In an eight-channel pipette unit, two rods carry the plate that pushes used tips off. At the end of its stroke a bar presses on the rods' tops, and springs lift them again. Datum: the rod's top centre at rest, Z up.

1. The bar pushes the top down by 5 mm.
2. The rod slides in a 4.2 mm hole from Z −20.9 to −30.9, below a 4.6 mm hole that starts at Z −19.
3. A spring, 5.0 mm inside and 5.8 mm outside, stands at Z −19 round the rod. It must push the rod up at Z −3.2 with up to 1.6 N.
4. The plate lies against the rod's lower end at Z −52.5, and is held by an M2.5 screw from below that reaches about 4.5 mm in.
5. Stripping puts up to 23 N on one rod.
6. It is autoclaved at 121 °C, and runs without oil.
7. 400 a year.

A plain turned pin does this. Stainless 303 cuts freely, and passivated it stands the autoclave.

The diameter is 4 mm, which runs with 0.2 mm of play in the guide and passes inside the spring with 0.5 mm on each side. The length is 52.5 mm.

The spring needs a shoulder near the top, but a turned collar would mean cutting the whole rod down from thicker bar. I cut a groove instead, 3.2 mm across and 0.7 mm wide, for a standard 0.6 mm retaining clip. Its lower flank is at Z −3.2, where the spring has to push.

The lower end is square, so that the plate seats on it, and has an M2.5 thread 5 mm deep. The ring of metal round that thread is 7.7 mm², so 23 N gives 3 MPa. A 0.3 mm chamfer breaks the top edge where the bar lands.

The model, in FreeCAD:

```python
"""Ejector rod."""

import FreeCAD as App
import Part
from FreeCAD import Vector

UP = Vector(0, 0, 1)
PITCH = {2: 0.4, 2.5: 0.45, 3: 0.5, 4: 0.7, 5: 0.8, 8: 1.25}
MODULE_H = 78.5
BAR_T = 8
STROKE = 15.3
BLOW_OUT = 2.7
PUSHER_D, PUSHER_THREAD, PUSHER_TOP = 4, (2.5, 5), -BAR_T - STROKE - BLOW_OUT
PUSHER_L = MODULE_H + PUSHER_TOP
RING_D, RING_W, RING_DOWN = 3.2, 0.7, 3.2  # groove for a DIN 6799 clip, and its lower flank below the rod's top


def tap(shape, point, way, d, depth):
    """A blind thread, with the tap drill's run-on."""
    shape = shape.cut(Part.makeCylinder(d / 2, depth, point, way))
    return shape.cut(Part.makeCylinder((d - PITCH[d]) / 2, depth + 2 * PITCH[d], point, way))


d, low, high = PUSHER_D, -RING_DOWN, RING_W - RING_DOWN
shank = Part.makeCylinder(d / 2, low + PUSHER_L, Vector(0, 0, -PUSHER_L))
neck = Part.makeCylinder(RING_D / 2, high - low, Vector(0, 0, low))
head = Part.makeCylinder(d / 2, -0.3 - high, Vector(0, 0, high))
tip = Part.makeCone(d / 2, (d - 0.6) / 2, 0.3, Vector(0, 0, -0.3))
part = shank.multiFuse([neck, head, tip]).removeSplitter()
part = tap(part, Vector(0, 0, -PUSHER_L), UP, *PUSHER_THREAD)

result = part
Part.show(result)
```
